- **Needed:** 50,000 sealing lips a year for a round suction cup that picks cartons and rough boards.
- **Datum:** the flat work surface, height 0.
- **Work side:** seal on a 50 mm circle on flat work, on 10° slopes and on curves down to 30 mm radius.
- **Body side:** joins a firmer polyurethane bellows, 60 Shore A, on a level ring at height 5.9 mm, from 30.4 to 38 mm in diameter.
- **Above the lip:** the bellows wall rises outward at 40° from the joint to a crest 52.5 mm across. It closes onto the lip at every pick and must come free again.
- **Opening:** its narrowest point sets the lift, which must be 42.4 N at 0.6 bar below atmosphere.
- **Pull-off:** 93.3 N on a smooth plate, carried through the joint.
- **Room:** 62 mm across when flattened.
- **Surroundings:** cardboard dust, 5 to 45 °C.

Rough board calls for a very soft edge, so the lip is polyurethane of 30 Shore A. It is cast, since injection grades this soft are hard to buy. The mix is poured to the level of the joint, and the body is cast on before the lip has cured. At the 93.3 N pull-off the 408 mm² ring then carries 93.3 / 408 = 0.23 MPa on average.

The opening follows from the lift: 42.4 / 0.06 = 707 mm², a 30 mm circle. From there the smooth work side runs down in a shallow belly, at 37° next to the opening and 7° at the seal, to a rounded rim that touches flat work at 50 mm. The back slopes at 25°, so the lip thins from 3.1 mm to 2.3 mm and the edge yields first.

Eight domes, 0.7 mm high, stand on the back on a 46 mm circle and keep the closing bellows from sticking. An R1 groove leads into the joint without a sharp root.

The belly is there for the pull-off. With a plain 22° cone, 2.45 mm thick halfway from groove to seal, I estimate only 78 to 85 N at 0.6 bar. That misses the 93.3 N by 8 to 15 N, and a wider lip would leave the 50 mm circle. At 78 N the vacuum acts on 78 / 0.06 = 1,300 mm², a 40.7 mm circle, as the soft lip draws in by 9.3 mm across. The 93.3 N takes 1,555 mm², or 44.5 mm, so the lip may draw in by only 5.5 mm under a pull 93.3 / 78 = 1.2 times as strong, and must be about 1.2 × 9.3 / 5.5 = 2.0 times as stiff. The belly makes it 3.0 mm thick halfway out, and (3.0 / 2.45)³ = 1.8 times as stiff in bending, which is not quite enough. At 93.3 N it then draws in by 1.2 × 9.3 / 1.8 = 6.2 mm, and the 43.8 mm circle that is left holds only 0.06 × 1,507 = 90 N at 0.6 bar. So smooth plates need 0.7 bar, which holds 0.07 × 1,507 = 105 N. The belly fades out at the seal, so the edge stays as soft for rough board, and at the opening, where more rubber would hold the edge off round work. The margin is thin and rests on an estimate: a trial cup must still show the 93.3 N at 0.7 bar, and that the thicker lip seals on the 30 mm radius. Even the full 50 mm circle would then load the joint with only 0.07 × 1,963 = 137 N, or 0.34 MPa.

CAD program (CadQuery, mm):

```python
"""Lip. Sealing cone, domes and the lower half of the waist; the first pour."""

from math import cos, radians, sin, sqrt
import cadquery as cq

FOLD_ANGLE = 40
FOLD_WALL = 2.2
SEAL_D, LIP_D, RIM_H = 50, 51.8, 2
LIP_ANGLE, BACK_ANGLE = 22, 25  # the lip angle is that of a plain cone, which sets the round of the waist
SEAL_ANGLE = 7  # the work side bellies out from that cone to stiffen the lip, and leaves the seal at this angle
WAIST_D = 30
GROOVE_D, GROOVE_R = 38, 1
DOMES, DOME_D, DOME_H, DOME_CIRCLE, DOME_ANGLE = 8, 2.3, 0.7, 46, -2  # keep the lip from sticking to the fold


def toward(angle):
    """Unit vector in the half section (radius, height)."""
    return cq.Vector(cos(radians(angle)), sin(radians(angle)))


def meet(a, angle_a, b, angle_b):
    """Where the line through a crosses the line through b."""
    return a + toward(angle_a) * ((b - a).cross(toward(angle_b)).z / sin(radians(angle_b - angle_a)))


RIM_R = (LIP_D - SEAL_D) / 2
RIM_SIDE, RIM_TOP = cq.Vector(LIP_D / 2, RIM_R), cq.Vector(LIP_D / 2, RIM_H)
SEAL_START = cq.Vector(SEAL_D / 2, RIM_R) + toward(270 - LIP_ANGLE) * RIM_R
OFF_BACK = toward(90 - BACK_ANGLE)
INTO_FOLD = toward(90 + FOLD_ANGLE)
GROOVE_CENTRE = meet(RIM_TOP + OFF_BACK * GROOVE_R, -BACK_ANGLE, cq.Vector(GROOVE_D / 2 + GROOVE_R, 0), 90)
GROOVE_START, GROOVE_END = GROOVE_CENTRE - OFF_BACK * GROOVE_R, GROOVE_CENTRE + INTO_FOLD * GROOVE_R
WAIST_CORNER = meet(GROOVE_END + INTO_FOLD * FOLD_WALL, FOLD_ANGLE, SEAL_START, -LIP_ANGLE)
WAIST_OUT = toward((FOLD_ANGLE - LIP_ANGLE) / 2) * (1 / sin(radians(FOLD_ANGLE + LIP_ANGLE) / 2))  # corner to centre of a round of radius 1
WAIST_R = (WAIST_D / 2 - WAIST_CORNER.x) / (WAIST_OUT.x - 1)
WAIST_CENTRE = WAIST_CORNER + WAIST_OUT * WAIST_R
# Belly: one arc that runs smoothly into the rounds of the waist and the rim
RIM_CENTRE, OFF_SEAL = cq.Vector(SEAL_D / 2, RIM_R), toward(90 - SEAL_ANGLE)
ACROSS, R_STEP = RIM_CENTRE - WAIST_CENTRE, WAIST_R - RIM_R
BELLY_R = RIM_R - (ACROSS.dot(ACROSS) - R_STEP**2) / (2 * (ACROSS.dot(OFF_SEAL) + R_STEP))
BELLY_CENTRE = RIM_CENTRE + OFF_SEAL * (BELLY_R - RIM_R)
BELLY_START = BELLY_CENTRE + (WAIST_CENTRE - BELLY_CENTRE).normalized() * BELLY_R
BELLY_END = BELLY_CENTRE - OFF_SEAL * BELLY_R
SEAM_Z = GROOVE_CENTRE.y
SEAM_OUT = cq.Vector(GROOVE_D / 2, SEAM_Z)
SEAM_IN = cq.Vector(WAIST_CENTRE.x - sqrt(WAIST_R**2 - (SEAM_Z - WAIST_CENTRE.y) ** 2), SEAM_Z)

lip = (
    cq.Workplane("XZ")
    .moveTo(SEAM_OUT.x, SEAM_OUT.y)
    .lineTo(SEAM_IN.x, SEAM_IN.y)
    .radiusArc(BELLY_START, -WAIST_R)
    .radiusArc(BELLY_END, -BELLY_R)
    .radiusArc(RIM_SIDE, -RIM_R)
    .lineTo(RIM_TOP.x, RIM_TOP.y)
    .lineTo(GROOVE_START.x, GROOVE_START.y)
    .radiusArc(SEAM_OUT, GROOVE_R)
    .close()
    .revolve(360, (0, 0, 0), (0, 1, 0))
)

# Domes
ball_r = (DOME_D**2 / 4 + DOME_H**2) / (2 * DOME_H)
ball = meet(RIM_TOP, -BACK_ANGLE, cq.Vector(DOME_CIRCLE / 2, 0), 90) + OFF_BACK * (DOME_H - ball_r)
domes = (
    cq.Workplane("XY", origin=(0, 0, ball.y))
    .polarArray(ball.x, DOME_ANGLE, 360, DOMES)
    .sphere(ball_r, direct=(OFF_BACK.x, 0, OFF_BACK.y), angle1=0, angle2=90)
)

result = lip.union(domes)
```
